When a robotic mower drives home, two charging fingers of the dock enter a hole in its nose. This part lines and frames that hole.

- Datum: ground, centre line and rear axle.
- Hole in the shell: 138 to 178 mm high. Its half width is 39 mm at the bottom, 50 mm at a height of 168 and 45 mm at the top, with 7 to 8 mm corners. At the skin it is cut 0.3 to 0.4 mm larger than this all round.
- The fingers enter at ±20 mm, 163 mm up. Leave at least 60 × 25 mm clear, and guide them in if the mower arrives askew.
- Two bosses inside the shell face down at 124 mm height, 419 mm ahead, ±20 mm, each for a 2.9 mm screw.
- It must go in from behind the shell's skin and show no screws.
- Sun, rain and repeated light knocks from the dock.

The dock's fingers will scrape whatever edge they meet, so the frame is a separate ring in solid-coloured ASA. It is moulded along the mower's length, the way it also slides into the shell.

Outside, it follows the hole with about 0.5 mm of room and stands 1.2 mm proud of the skin. It thus takes the scrapes and lines the cut face of the hole. Inside, the walls flare by 4 degrees toward the front and lead the fingers in. The narrow rear end is still 29 mm high, about 70 mm wide at the bottom and 88 mm at its widest.

Two hangers drop from the rear edge and turn forward under the shell's bosses. Their screw slots are open at the front, which takes up differences in how far the ring goes in. The screws are driven from below, inside the shell, so none can be seen.

The screws alone would hold the ring too weakly against the dock's knocks. Nothing stands behind it, the slots are open toward the dock, and the two feet measure only 8.4 × 2.2 mm where they leave the bosses. A push of 25 N at half the ring's height, 35 mm above the feet, would bend them to 25 × 35 / 2 / (8.4 × 2.2² / 6) = 65 MPa, and ASA yields at about 50 MPa. So the ring is glued as well: once the screws hold it in place, a 3 mm wide bead of elastic adhesive, free of solvents that would craze the ASA, is laid between ring and skin, all round and from behind. Over some 250 mm of length the same push loads the bead with only 25 / (250 × 3) = 0.03 MPa, and such adhesives hold about 1 MPa or more.

The model, in build123d:

```python
"""Port bezel."""

import math
from functools import cache
from build123d import *

SIDES = (-1, 1)
DRAFT = 1.0
LEAST_DRAFT = 0.6
RIM_LINE = [(-444, 0, 76), (-441, 45, 76), (-435, 84, 76), (-424, 118, 76), (-398, 156, 77), (-365, 163, 78), (-310, 167, 79), (-250, 171, 79), (-192, 174, 80),
            (-100, 177, 80), (-20, 150, 100), (95, 140, 132), (130, 96, 142), (146, 58, 150), (149, 0, 150)]
BEAD_LINE = [(-441, 0, 78), (-438, 45, 78), (-432, 83, 78), (-421, 117, 78), (-396, 154, 79), (-364, 160, 80), (-310, 164, 81), (-250, 168, 81), (-192, 171, 82),
             (-100, 174, 82), (-20, 148, 103), (93, 138, 135), (128, 95, 145), (144, 57, 153), (147, 0, 153)]
BELT_LINE = [(-436, 0, 103), (-433, 44, 103), (-430, 78, 83), (-419, 115, 82), (-392, 151, 84), (-355, 147, 138), (-305, 151, 143), (-250, 154, 148), (-196, 168, 98),
             (-100, 172, 100), (-20, 146, 125), (91, 136, 150), (125, 93, 160), (141, 56, 166), (144, 0, 166)]
PILLAR_LINE = [(-432, 0, 105), (-429, 44, 105), (-427, 72, 89), (-416, 101, 89), (-400, 122, 91), (-367, 123, 150), (-302, 133, 158), (-244, 140, 163), (-192, 158, 108),
               (-100, 162, 109), (-20, 144, 135), (88, 134, 156), (120, 91, 164), (134, 54, 170), (137, 0, 170)]
SCOOP_LINE = [(-428, 0, 107), (-425, 44, 107), (-420, 68, 92), (-409, 91, 93), (-396, 108, 95), (-367, 118, 153), (-301, 129, 161), (-241, 136, 167), (-189, 153, 113),
              (-100, 157, 114), (-20, 142, 145), (85, 132, 162), (115, 89, 167), (127, 52, 173), (130, 0, 173)]
BROW_LINE = [(-425, 0, 146), (-421, 47, 146), (-410, 70, 140), (-399, 88, 138), (-386, 104, 140), (-365, 115, 157), (-300, 125, 165), (-238, 132, 171), (-189, 142, 174),
             (-100, 147, 186), (-20, 139, 183), (78, 128, 182), (108, 86, 185), (119, 50, 188), (122, 0, 188)]
SHOULDER_LINE = [(-414, 0, 187), (-409, 50, 187), (-395, 75, 177), (-386, 88, 172), (-377, 102, 166), (-359, 111, 166), (-300, 118, 175), (-238, 124, 184), (-189, 128, 192),
                 (-100, 135, 205), (-20, 131, 205), (66, 122, 200), (98, 81, 202), (108, 47, 203), (111, 0, 203)]
HOOD_LINE = [(-361, 0, 198), (-359, 34, 197), (-356, 47, 194), (-353, 56, 194), (-348, 63, 194), (-336, 68, 194), (-287, 77, 200), (-235, 85, 204), (-185, 89, 208),
             (-95, 95, 216), (-20, 95, 217), (55, 92, 214), (80, 68, 211), (88, 40, 211), (90, 0, 211)]
CROWN_LINE = [(-228, 0, 213), (-226, 38, 212), (-222, 45, 210), (-218, 47, 210), (-214, 49, 210), (-208, 51, 210), (-198, 53, 211), (-180, 56, 212), (-150, 59, 214),
              (-90, 62, 217), (-20, 64, 217), (45, 62, 216), (62, 52, 215), (68, 32, 215), (69, 0, 215)]
SHELL_LINES = [(RIM_LINE, 0.4, 14), (BEAD_LINE, 0.4, 14), (BELT_LINE, 0.8, 5), (PILLAR_LINE, 0.8, 4), (SCOOP_LINE, 0.8, 4), (BROW_LINE, 1.5, 5), (SHOULDER_LINE, 2.5, 6),
               (HOOD_LINE, 8, 4), (CROWN_LINE, 5, 4)]
SKIN_FOOT, SKIN_TOP = 56, 222
PORT = [(39, 138, 7), (50, 168, 8), (45, 178, 7)]  # the charging port from the front, (y, z, corner radius)
BEZEL_BACK, BEZEL_RIM, BEZEL_SEAT, BEZEL_SCREW = -402, 6.5, 124, (-419, 20)
CUT = Mode.SUBTRACT
KEEP = Mode.INTERSECT
FRONT_VIEW = Plane.YZ  # (y, z) outlines, drawn out along +x


def slope(degrees):
    return math.tan(math.radians(degrees))


def paired(places):
    """Each place with its twin on the other side."""
    return [(x, side * y, *rest) for x, y, *rest in places for side in (SIDES if y else (1,))]


def oblong(x0, x1, y0, y1, radius=0):
    return [(x0, y0, radius), (x1, y0, radius), (x1, y1, radius), (x0, y1, radius)]


def outline(corners, z=0, grow=0):
    """A closed wire through corners (x, y) or (x, y, radius), moved outward by grow."""
    spots = [Vector(c[0], c[1], z) for c in corners]
    hand = math.copysign(1, sum(a.cross(b).Z for a, b in zip(spots, spots[1:] + spots[:1])))
    ways = [(b - a).normalized() for a, b in zip(spots, spots[1:] + spots[:1])]
    outs = [Vector(w.Y, -w.X) * hand for w in ways]
    moved = [p + (outs[i - 1] + outs[i]) * (grow / (1 + outs[i - 1].dot(outs[i]))) for i, p in enumerate(spots)]
    bends = []
    for i, p in enumerate(moved):
        radius, turn = (*corners[i], 0)[2], math.atan2(ways[i - 1].cross(ways[i]).Z, ways[i - 1].dot(ways[i]))
        if not radius or abs(turn) < 1e-3:
            bends.append([p])
            continue
        radius = max(radius + grow * hand * math.copysign(1, turn), 0.3)
        reach = min(radius * math.tan(abs(turn) / 2), 0.49 * (p - moved[i - 1]).length, 0.49 * (moved[(i + 1) % len(moved)] - p).length)
        bends.append([p - ways[i - 1] * reach, p + (ways[i] - ways[i - 1]).normalized() * reach * math.tan(abs(turn) / 4), p + ways[i] * reach])
    edges = []
    for bend, following in zip(bends, bends[1:] + bends[:1]):
        edges += [Edge.make_three_point_arc(*bend)] if len(bend) == 3 else []
        edges.append(Edge.make_line(bend[-1], following[0]))
    return Wire(edges)


def stepped(corners, levels, at=Plane.XY):
    """A solid through one outline at several levels (z, grow)."""
    return Solid.make_loft([at * outline(corners, z, grow) for z, grow in levels], ruled=True)


def prism(corners, z0, z1, draft=DRAFT, grow=0, at=Plane.XY):
    """The outline stands at z0 and narrows by the draft toward z1; a negative draft widens it."""
    if not draft:
        return Solid.extrude(Face(at * outline(corners, z0, grow)), at.z_dir * (z1 - z0))
    return stepped(corners, [(z0, grow), (z1, grow - abs(z1 - z0) * slope(draft))], at)


def eased(a, b, reach):
    """The point that lies reach from a toward b, a quarter of the way at most."""
    return a + (b - a) * min(reach / (b - a).length, 0.25)


def blended(points, reaches):
    """The poles of a chain of parabolas that follows a polygon and rounds its corners."""
    poles = [eased(p, q, reach) for a, p, b, reach in zip(points, points[1:], points[2:], reaches) for q in (a, b)]
    joints = [points[0], *((a + b) / 2 for a, b in zip(poles, poles[1:])), points[-1]]
    return [*(p for pair in zip(joints, poles) for p in pair), joints[-1]]


def spans(poles):
    return [poles[k:k + 3] for k in range(0, len(poles) - 1, 2)]


def closed(poles):
    """The wire through a chain of parabolas, closed by a straight line."""
    return Wire([*(Edge.make_bezier(*span) for span in spans(poles)), Edge.make_line(poles[-1], poles[0])])


def twin(p):
    return Vector(p.X, -p.Y, p.Z)


def sunk(lines, depth):
    """Character lines moved square to the skin by depth, mitred at the creases."""
    def moved(i, k):
        p, line = lines[i][k], lines[i]
        along = [p - (line[k - 1] if k else twin(line[1])), (line[k + 1] if k + 1 < len(line) else twin(line[-2])) - p]
        up = [lines[j + 1][k] - lines[j][k] for j in (i - 1, i) if 0 <= j < len(lines) - 1]
        normals = [u.cross(a).normalized() for a in along for u in up]
        mean = sum(normals, Vector()).normalized()
        return p - mean * (depth * len(normals) / sum(n.dot(mean) for n in normals))
    return [[moved(i, k) for k in range(len(line))] for i, line in enumerate(lines)]


def sculpted(lines, foot, top, depth):
    """The half at y >= 0 of a smooth solid through character lines, from a level foot to a flat top, depth under its outside."""
    rim = [Vector(p) for p in lines[0][0]]
    middle = (rim[0].X + rim[-1].X) / 2
    base = [Vector(p.X, p.Y, foot) + Vector(p.X - middle, 2 * p.Y).normalized() * (p.Z - foot) * slope(3) for p in rim]
    net = sunk([base, *([Vector(p) for p in line] for line, _, _ in lines), [Vector(p) for p in top]], depth)
    rise = (top[-1][2] - top[0][2]) / (top[-1][0] - top[0][0])
    net[0] = [Vector(p.X, p.Y, foot - depth) for p in net[0]]
    net[-1] = [Vector(p.X, p.Y, top[0][2] + (p.X - top[0][0]) * rise - depth) for p in net[-1]]
    rows = []
    for line, reach in zip(net, [lines[0][2], *(corner for _, _, corner in lines), lines[-1][2]]):
        row = blended([twin(line[1]), *line, twin(line[-2])], [1000, *[reach] * (len(line) - 2), 1000])
        rows.append(row[2:-2])
    columns = [blended(column, [crease for _, crease, _ in lines]) for column in zip(*rows)]
    faces = [Face.make_bezier_surface(patch) for three in spans(columns) for patch in zip(*map(spans, three))]
    floor, roof = ([column[end] for column in columns] for end in (0, -1))
    seam = [*(Edge.make_bezier(*span) for column in (columns[0], columns[-1]) for span in spans(column)), *(Edge.make_line(edge[0], edge[-1]) for edge in (floor, roof))]
    return Solid(Shell([*faces, Face(closed(floor)), Face(closed(roof)), Face(Wire(seam))]))


def both_halves(half):
    return half + half.mirror(Plane.XZ)


@cache
def skin(depth=0):
    """Half of the hood, flank, nose and tail as one solid, depth under the shell's outside."""
    return sculpted(SHELL_LINES, SKIN_FOOT, [(0.6 * x - 30, 0.5 * y, SKIN_TOP) for x, y, _ in CROWN_LINE], depth)


def port_outline():
    return [*PORT, *((-y, z, r) for y, z, r in reversed(PORT))]


with BuildPart() as bezel:
    add(prism(port_outline(), BEZEL_BACK, -435, LEAST_DRAFT, 0, FRONT_VIEW))
    add(both_halves(skin(-1.2) & Solid.make_box(50, 70, 60, Plane((-440, -1, 128)))), mode=KEEP)
    add(prism(port_outline(), BEZEL_BACK, -435, -4, -BEZEL_RIM + 1.2, FRONT_VIEW), mode=CUT)
    # two hangers reach under the shell's bosses; a bead of elastic adhesive behind the skin takes the dock's knocks
    for x, y in paired([BEZEL_SCREW]):
        add(prism(oblong(y - 4.5, y + 4.5, BEZEL_SEAT - 2.5, PORT[0][1] + 1), BEZEL_BACK, BEZEL_BACK - 2.5, DRAFT, at=FRONT_VIEW))
        add(prism(oblong(y - 4.3, y + 4.3, BEZEL_SEAT - 2.3, BEZEL_SEAT + 0.15), BEZEL_BACK - 1, x - 3, 0.5, at=FRONT_VIEW))
        add(prism([(x + 1.8, y - 1.7, 1.6), (x + 1.8, y + 1.7, 1.6), (x - 5, y + 1.9), (x - 5, y - 1.9)], BEZEL_SEAT - 4, BEZEL_SEAT + 1, 0), mode=CUT)

result = bezel.part
```
